- A guard for a bare sheet-metal edge on an instrument rack. People put their hands there when they lift the rack off its vehicle.
- The edge is straight, about 95 mm long between two bends, on sheet 1.9 mm thick. The sheet is powder coated.
- Nothing else stands within 7 mm of the edge, but the trim must not ride up onto the bends.
- No load beyond a hand's grip; it must stay on when the vehicle shakes.
- Used outdoors and indoors, -10 to 40 °C.
- Each rack has two such edges: 400 pieces a year.

A plain U channel does this, and PVC channel is sold by the metre, so the only work is a saw cut at each end. A moulded or printed piece would gain nothing.

The slot is 1.9 mm wide, the sheet's own thickness, and 4 mm deep. Legs and back are 1.5 mm thick, so the section is 5.5 x 4.9 mm: enough to spread the pressure on a finger, and small enough not to catch on things.

I cut it 88 mm long. On a 95 mm edge that leaves about 3.5 mm at each end, so the channel sits wholly on flat metal and the bends don't spread its legs.

The fit alone might work loose with shaking, so it is glued on.

CAD program (CadQuery, mm):

```python
"""Edge trim."""

import cadquery as cq

RACK_T = 1.9

TRIM_L = 88
TRIM = [(-1.5, -RACK_T / 2 - 1.5), (4, -RACK_T / 2 - 1.5), (4, -RACK_T / 2), (0, -RACK_T / 2), (0, RACK_T / 2), (4, RACK_T / 2), (4, RACK_T / 2 + 1.5),
        (-1.5, RACK_T / 2 + 1.5)]

trim = cq.Workplane("XY").polyline(TRIM).close().extrude(TRIM_L / 2, both=True)

result = trim
```
